A welding robot's wrist tilts in a fork. One side hangs on the tilt reducer; the other needs a short fixed axle, and two motor leads, 6 and 5 mm thick, must come out through its middle without rubbing as the wrist tilts 240°.

Take the outer face of the fork's cheek as datum and measure inward. The cheek is 10 mm thick, with a 52 H7 bore and six M4 threads on a 62 circle round it. The bearing is 35 × 47 × 7 and sits in the wrist from 13 to 20; its outer ring is held there. Leave it a little end float, as the reducer already fixes the wrist sideways. Nothing of the axle may go deeper than 22, where the wrist's motor room begins to fill with leads.

Worst radial load at the bearing is 800 N. The axle goes in from outside, after the wrist. Annual need: 300.

Since the wrist is already in the fork, the axle has to enter from outside, with every step smaller than the one before. A 72 mm flange, 6 thick, stays on the cheek and takes the six screws. A pilot of 51.96 mm, 8 long, centres the axle in the 52 mm bore, so it needs no dowels.

The bearing seat is 34.98 mm. The 39 mm shoulder before it stops 0.4 mm short of the bearing, and that is the end float. The axle ends flush with the bearing, 20 mm in.

The bore is 28 mm, so the two leads lie loose and can twist. The wall under the bearing is then 3.5 mm. With 800 N about 9 mm beyond the pilot, bending there stays under 3 MPa.

I turn it from 42CrMo4, pilot and bearing seat in one chucking so that they share one axis, then drill and blacken it.

The model, in build123d:

```python
"""Stub axle. z runs inward from the flange's outer face; the cheek's outer face, the brief's datum, is at z = 6."""

import math
from typing import NamedTuple
from build123d import *

class Skim(NamedTuple):
    """A whole side faced off at level; way points out of the metal, high is the stock on it."""
    what: str
    way: str
    level: float
    high: float


class Cut(NamedTuple):
    """A milled seat, pocket or bore with its floor at level and high of metal over it.
    hollow: the diameter that is open already; mouth: the level of a fit's lead-in chamfer."""
    what: str
    way: str
    level: float
    high: float
    shape: list
    hollow: float = 0
    mouth: float | None = None


class Gland(NamedTuple):
    """A milled face groove for an O-ring, round the place at, in the face at level."""
    what: str
    way: str
    level: float
    at: tuple
    inside: float
    wide: float
    deep: float


class Ramp(NamedTuple):
    """The lead-in for an O-ring, at the mouth of a bore of diameter d in the face at level."""
    what: str
    way: str
    level: float
    at: tuple
    d: float


class Holes(NamedTuple):
    """Like holes that enter at level: "drill", "tap" or "ream". sink: a counterbore (diameter, depth); over: metal above level; tip: the drill's point."""
    what: str
    way: str
    level: float
    at: list
    d: float
    depth: float
    kind: str = "drill"
    sink: tuple | None = None
    over: float = 0
    tip: float | None = None


class Turned(NamedTuple):
    """A round piece along z from 0: its steps (diameter, up to z), outside and inside. nose: the diameter to which its far end tapers, to enter a lip seal."""
    outside: list
    inside: list
    nose: float = 0


def circle(d, u=0, v=0):
    """Outlines are circles (u, v, radius), anticlockwise, joined by tangents; a negative radius is hollow."""
    return [(u, v, d / 2)]


def polar(r, angle, u=0, v=0):
    return u + r * math.cos(math.radians(angle)), v + r * math.sin(math.radians(angle))


def ring(count, d, start=0, u=0, v=0):
    return [polar(d / 2, start + 360 * k / count, u, v) for k in range(count)]


EDGE = 0.5
PLAY = 0.04
DRILL_POINT = 140
PITCH = {3: 0.5, 4: 0.7, 5: 0.8, 6: 1, 8: 1.25, 10: 1.5, 12: 1.75}
TAP_DRILL = {3: 2.5, 4: 3.3, 5: 4.2, 6: 5, 8: 6.8, 10: 8.5, 12: 10.2}
CLEAR = {3: 3.4, 4: 4.5, 5: 5.5, 6: 6.6, 8: 9, 10: 11}
SINK = {4: 8, 5: 10, 6: 11, 8: 14.5, 10: 17.5}
RAMP_ANGLE = 20
RAMP_LONG = 2
NOSE_ANGLE = 20
NOSE_EDGE = 0.2
BEARING_FLOAT = 0.4
FAR_FLOOR = 86
AXLE_BEARING, AXLE_PILOT, AXLE_FLANGE, AXLE_LIP, AXLE_BORE, AXLE_SCREWS = (35, 47, 7), 52, 72, 6, 28, ring(6, 62)  # 6807 bearing; the axle's seat is bored in line with the reducer's
WRIST_BOSS = 73
STUB_AXLE = Turned([(AXLE_FLANGE, AXLE_LIP), (AXLE_PILOT - PLAY, AXLE_LIP + 8), (AXLE_BEARING[0] + 4, AXLE_LIP + FAR_FLOOR - WRIST_BOSS - BEARING_FLOAT),
                    (AXLE_BEARING[0] - 0.02, AXLE_LIP + FAR_FLOOR - WRIST_BOSS + AXLE_BEARING[2])], [(AXLE_BORE, AXLE_LIP + FAR_FLOOR - WRIST_BOSS + AXLE_BEARING[2])])


def clear(what, way, level, at, size, through, grip=None, over=0):
    """Clearance holes through a wall; with grip, counterbored to leave that much under the head."""
    return Holes(what, way, level, at, CLEAR[size], through + 1, sink=grip and (SINK[size], through - grip), over=over)


AXLE_CUTS = [clear("flange screws", "-Z", 0, AXLE_SCREWS, 4, AXLE_LIP)]


def toward(way):
    return Vector(*(float(way[0] + "1") * (way[1] == axis) for axis in "XYZ"))


def point(axis, level, u=0, v=0):
    """The point at level on an axis; u and v are the other two coordinates, in the order x, y, z."""
    return Vector(*{"X": (level, u, v), "Y": (u, level, v), "Z": (u, v, level)}[axis[-1]])


def seat(way, level, u=0, v=0, spin=0):
    """A place whose z points the way given."""
    return Location(Plane(point(way, level, u, v), x_dir=point(way, 0, 1, 0), z_dir=toward(way))) * Rot(0, 0, spin)


def arcs(shape):
    """For each circle of an outline: the points where the outline meets it, is half way round it, and leaves it."""
    pairs = zip(shape, shape[1:] + shape[:1])
    normals = [math.degrees(math.atan2(b[1] - a[1], b[0] - a[0]) - math.acos((a[2] - b[2]) / math.dist(a[:2], b[:2]))) for a, b in pairs]
    sweeps = [(normals[k] - normals[k - 1]) % 360 - 360 * (r < 0) for k, (_, _, r) in enumerate(shape)]
    return [[polar(r, normals[k - 1] + sweeps[k] * share, u, v) for share in (0, 0.5, 1)] for k, (u, v, r) in enumerate(shape)]


def outline(axis, level, shape):
    if len(shape) == 1:
        u, v, r = shape[0]
        return Wire([Edge.make_circle(r, Plane(point(axis, level, u, v), x_dir=point(axis, 0, *polar(1, 97)), z_dir=point(axis, 1)))])
    bends = [[point(axis, level, *p) for p in arc] for arc in arcs(shape)]
    return Wire([edge for arc, after in zip(bends, bends[1:] + bends[:1]) for edge in (Edge.make_three_point_arc(*arc), Edge.make_line(arc[2], after[0]))])


def sketch(axis, level, shape):
    return Face(outline(axis, level, shape))


def corners(axis, level, places):
    return Face(Wire.make_polygon([point(axis, level, *p) for p in places]))


def lathe(profile, mode=Mode.ADD):
    """Revolves (radius, z) points about z."""
    revolve(corners("Y", 0, profile), Axis.Z, mode=mode)


def contour(steps, inward, nose):
    """The (radius, z) points along the steps of a turned piece, each outer edge broken; inward is -1 outside and 1 in a bore."""
    points, start = [], 0
    for k, (d, end) in enumerate(steps):
        for z, along, other in ((start, 1, steps[k - 1][0] if k else None), (end, -1, steps[k + 1][0] if k + 1 < len(steps) else None)):
            edge = EDGE if other is None or (other - d) * inward > 4 * EDGE else 0
            points += [(d / 2 + inward * edge, z), (d / 2, z + along * edge)][::along] if edge else [(d / 2, z)]
        start = end
    if nose:
        d, end = steps[-1]
        edge, angle = (NOSE_EDGE, 45) if inward > 0 else ((d - nose) / 2, NOSE_ANGLE)
        points[-2:] = [(d / 2, end - edge / math.tan(math.radians(angle))), (d / 2 + inward * edge, end)]
    return points


def turn(piece):
    length = piece.outside[-1][1]
    lathe(contour(piece.outside, -1, piece.nose) + (contour(piece.inside, 1, piece.nose) or [(0, 0), (0, length)])[::-1])


def drill_depth(holes):
    """How deep the drill's full diameter goes: past the thread or the reamed length."""
    return holes.depth + {"drill": 0, "ream": 1}.get(holes.kind, 2 * PITCH.get(holes.d, 0))


def drill_size(holes):
    return TAP_DRILL[holes.d] if holes.kind == "tap" else holes.d - 0.2 * (holes.kind == "ream")


def cutters(feature):
    """The room that a feature's tools sweep."""
    way, out = feature.way, toward(feature.way)
    if isinstance(feature, Holes):
        r, core, deep, top = feature.d / 2, drill_size(feature) / 2, drill_depth(feature), feature.over + 0.5
        profile = [(0, top), *([(feature.sink[0] / 2, top), (feature.sink[0] / 2, -feature.sink[1]), (r, -feature.sink[1])] if feature.sink else [(r, top)])]
        profile += [(r, -feature.depth), *[(core, -feature.depth), (core, -deep)] * (core < r), (0, -deep - core / math.tan(math.radians((feature.tip or DRILL_POINT) / 2)))]
        tool = Solid.revolve(corners("Y", 0, profile), 360, Axis.Z)
        return [tool.moved(seat(way, feature.level, *p, spin=7)) for p in feature.at]
    if isinstance(feature, Gland):
        profile = [(feature.inside / 2 + r, z) for r, z in ((0, 0.5), (0, -feature.deep), (feature.wide, -feature.deep), (feature.wide, 0.5))]
        return [Solid.revolve(corners("Y", 0, profile), 360, Axis.Z).moved(seat(way, feature.level, *feature.at, 97))]
    if isinstance(feature, Ramp):
        r, flare = feature.d / 2, math.tan(math.radians(RAMP_ANGLE))
        profile = [(0, -RAMP_LONG - 1), (r - flare, -RAMP_LONG - 1), (r + flare * (RAMP_LONG + 0.5), 0.5), (0, 0.5)]
        return [Solid.revolve(corners("Y", 0, profile), 360, Axis.Z).moved(seat(way, feature.level, *feature.at, 97))]
    shape = circle(2000) if isinstance(feature, Skim) else feature.shape
    if isinstance(feature, Cut) and feature.mouth is not None:
        (u, v, r), mouth = shape[0], abs(feature.mouth - feature.level)
        profile = [(0, 0), (r, 0), (r, mouth - EDGE), (r + EDGE + 0.3, mouth + 0.3), (0, mouth + 0.3)]
        return [Solid.revolve(corners("Y", 0, profile), 360, Axis.Z).moved(seat(way, feature.level, u, v, 97))]
    return [Solid.extrude(sketch(way, feature.level, shape), out * (feature.high + 0.5))]


def machine(features, frame=Location()):
    """Cuts the features; frame turns those that lie at an angle to the piece's axes."""
    for feature in features:
        add([cutter.moved(frame) for cutter in cutters(feature)], mode=Mode.SUBTRACT)


with BuildPart() as axle:
    turn(STUB_AXLE)
    machine(AXLE_CUTS)

result = axle.part
```
